An outdoor wall charger takes its supply cable through any one of three round holes. This part closes each hole, used or not.

- Hole: 25.3 mm, in a plastic wall 2.5 to 2.9 mm thick. Datum: the wall's outer face.
- One hole lies in a round recess, 39.8 mm across at its floor with an 0.8 mm corner radius, and 6 mm deep. Nothing may stand out of it.
- Cable: 10 to 19 mm, pushed through by the installer. It is clamped inside the charger or fixed in the building's wall, so it doesn't pull on this part.
- Unused holes must stay shut without another part.
- Splash water from all sides, -30 to +50 °C.
- Pushed in by hand from outside; must not fall out.
- 120,000 a year.

One part has to seal an empty hole and a cable of any size from 10 to 19 mm. A 1 mm membrane does both: it stays whole until the installer pierces it, then hugs the cable. That needs an elastic material, and TPE can be injection moulded in quick cycles.

The neck is 26.1 mm across, so it is squeezed in the 25.3 mm hole. Behind the wall a barb of 28.5 mm holds it, with a taper in front that lets a thumb push it through. The bore narrows from 21.3 to 20.7 mm, which still passes the 19 mm cable.

Outside, the flange is a shallow cup 38 mm across. Only its 2 mm rim touches the wall, so that it can flex and follow a face that isn't quite flat.

The wall is 2.5 to 2.9 mm thick. With a rim 2.9 mm from the barb, there would be up to 0.4 mm of play, and only the squeezed neck would keep water out. So the rim reaches 0.6 mm further and lies 2.3 mm from the barb, which presses it on by 0.2 to 0.6 mm. The flange's outer face, with the membrane, is drawn 5 mm outside the wall. The flexed rim stands out by 5.6 mm, or by 5.8 mm if the flange bends only at the neck, and so stays inside the 6 mm recess.

CAD program (CadQuery, mm):

```python
"""Grommet. Its membrane stays shut until the installer pierces it."""

import cadquery as cq

ENTRY_D = 25.3
ENTRY_WALL = 2.9
GROMMET_D, GROMMET_H = 38, 5
RIM_REACH = 0.6  # past the wall's outer face, drawn unbent: the barb pulls the rim onto the wall

neck, rim, bore = ENTRY_D / 2 + 0.4, GROMMET_D / 2, ENTRY_D / 2 - 2
grommet = (
    cq.Workplane("XZ")
    .polyline([
        (0, -GROMMET_H), (rim - 0.5, -GROMMET_H), (rim, RIM_REACH), (rim - 2, RIM_REACH), (rim - 2.2, -3), (neck, -3), (neck, ENTRY_WALL),
        (neck + 1.2, ENTRY_WALL), (neck + 1.2, 3.5), (neck - 1, 6), (bore, 6), (bore - 0.3, 1 - GROMMET_H), (0, 1 - GROMMET_H),
    ])
    .close()
    .revolve(360, (0, 0, 0), (0, 1, 0))
)

result = grommet
```
